- Bottom plate of a claw that closes on tree stems.
- Datum: the claw's pin axis, with x through its crank pin; heights from this plate's underside at the root.
- Pivot barrel, 76 outside diameter, at the origin. Crank sleeve, 56 outside diameter, at (160, 0). Both stand square to the root.
- A gripped 220 mm stem has its centre at (476, −43); the claw passes round it on the −y side.
- A matching top plate faces this one, 100.6 above its upper face at the root.
- A rolled web between them follows a 644 radius about (442, 420).
- To slip between close stems, the two plates together may be at most 50 high at the tip.
- Closing torque up to 7.5 kNm, shared by both plates, and it may all be met at the tip, about 745 from the pin.
- A hydraulic cylinder's barrel passes 7 below the root.
- 150 needed a year.

A claw plate with this much curve is cheapest as a laser-cut blank, here 12.7 mm S355, with one bend.

The outer edge is a single 660 mm arc from the root to a tip 14 mm wide, and the inner edge a 495 mm arc that rests on the stem. The claw is therefore deep near the crank and thins where the moment falls. Square to the inner edge at the tip, the torque gives 7.5 / 0.66 = 11.4 kN, half of it on this plate. The worst section is about 60 mm back, where the plate is some 27 mm deep: roughly 220 MPa against 355.

The plate is bent up by 4.8 degrees at x = 215. That brings the pair to about 41 mm high at the tip. The bend lies 27 mm past the crank sleeve, so both holes stay in the flat root and square to their pins. A rim 11.8 mm wide is left round the barrel.

The model, in build123d:

```python
"""Lower flange."""

import math
from build123d import *

T3 = 3.04
T8 = 7.94
T10 = 9.53
T13 = 12.7
BEND_R = {T3: 4, T8: 18, T10: 22, T13: 38}
K_FACTOR = 0.43
FIT_UP = 0.2  # gap a side round the pivot barrel and the crank sleeve
HUB_D = 76
EYE_BOSS_D = 56
CRANK = 160
ROOT_R = 50
ARM_TIP_X = 724
ARM_TIP_W = 14
ARM_ARC = (442, 420)  # centre of the outer edge
ARM_HEEL, ARM_INNER_R = (195, 46), 495
ARM_BEND_X, ARM_TAPER = 215, 4.8


def sin(angle):
    return math.sin(math.radians(angle))


def cos(angle):
    return math.cos(math.radians(angle))


def polar(radius, angle, about=(0, 0)):
    return about[0] + radius * cos(angle), about[1] + radius * sin(angle)


def heading(a, b):
    return math.degrees(math.atan2(b[1] - a[1], b[0] - a[0]))


def allowance(angle, thick):
    return math.radians(abs(angle)) * (BEND_R[thick] + K_FACTOR * thick)


def folded(blank, thick, bends, base=0):
    """A flat blank, bent along lines x = const. bends: (x, angle), up is positive; the leg at x = base stays flat."""
    def strip(a, b):
        return (blank & Face.make_rect(abs(b - a), 4000).moved(Location(((a + b) / 2, 0)))).faces()

    def across(face, x):
        ys = [v.Y for v in face.vertices() if abs(v.X - x) < 1e-4]
        return min(ys), max(ys)

    def section(x, y0, y1):
        return Wire.make_polygon([(x, y0, 0), (x, y1, 0), (x, y1, thick), (x, y0, thick)])

    solids, ends = [], []
    for way in (-1, 1):
        ahead = sorted((b for b in bends if (b[0] - base) * way > 0), key=lambda b: b[0] * way)
        starts = [x - way * allowance(angle, thick) / 2 for x, angle in ahead] + [way * 2000]
        ends.append(starts[0])
        place = Location()
        for (x, angle), start, following in zip(ahead, starts, starts[1:]):
            end, turn = 2 * x - start, -way * angle
            centre = (start, 0, thick + BEND_R[thick] if angle > 0 else -BEND_R[thick])
            axis = Axis(centre, (0, math.copysign(1, turn), 0))
            for face in strip(start, end):
                a, b = across(face, start), across(face, end)
                if math.dist(a, b) < 1e-4:
                    bend = Solid.revolve(Face(section(start, *a)), abs(angle), axis)
                else:
                    bend = Solid.make_loft([section(start, *a), section(start, *b).rotate(axis, abs(angle))], ruled=True)
                solids.append(bend.moved(place))
            place = place * Location(centre, (0, turn, 0)) * Location((-end, 0, -centre[2]))
            solids += [Solid.extrude(face, (0, 0, thick)).moved(place) for face in strip(end, following)]
    middle = [Solid.extrude(face, (0, 0, thick)) for face in strip(*ends)]
    return middle[0].fuse(*middle[1:], *solids, tol=1e-4)


def jaw_blank(centre, tip_x, tip_w, heel, inner_r):
    """A claw: round root, one outer arc to the tip, one inner arc back to the heel behind the crank pin."""
    way = math.copysign(1, tip_x)
    radius, root = math.hypot(*centre) + ROOT_R, heading(centre, (0, 0))
    tip = (tip_x, centre[1] - math.sqrt(radius**2 - (tip_x - centre[0]) ** 2))
    back = heading((0, 0), heel) + way * math.degrees(math.acos(ROOT_R / math.hypot(*heel)))
    with BuildSketch() as claw:
        with BuildLine():
            RadiusArc(polar(ROOT_R, root), tip, -way * radius)
            Line(tip, (tip_x, tip[1] + tip_w))
            RadiusArc((tip_x, tip[1] + tip_w), heel, way * inner_r)
            Line(heel, polar(ROOT_R, back))
            RadiusArc(polar(ROOT_R, back), polar(ROOT_R, root), -way * ROOT_R)
        make_face()
        fillet(claw.vertices().sort_by_distance(heel)[0], 25)
        fillet(claw.vertices().sort_by_distance(tip)[:2], 4)
        Circle(HUB_D / 2 + FIT_UP, mode=Mode.SUBTRACT)
    return claw.sketch


def arm_blank():
    with BuildSketch() as flange:
        add(jaw_blank(ARM_ARC, ARM_TIP_X, ARM_TIP_W, ARM_HEEL, ARM_INNER_R))
        with Locations((CRANK, 0)):
            Circle(EYE_BOSS_D / 2 + FIT_UP, mode=Mode.SUBTRACT)
    return flange.sketch


LOWER_FLANGE_BENDS = [(ARM_BEND_X, ARM_TAPER)]

with BuildPart() as flange:
    add(folded(arm_blank(), T13, LOWER_FLANGE_BENDS))

result = flange.part
```
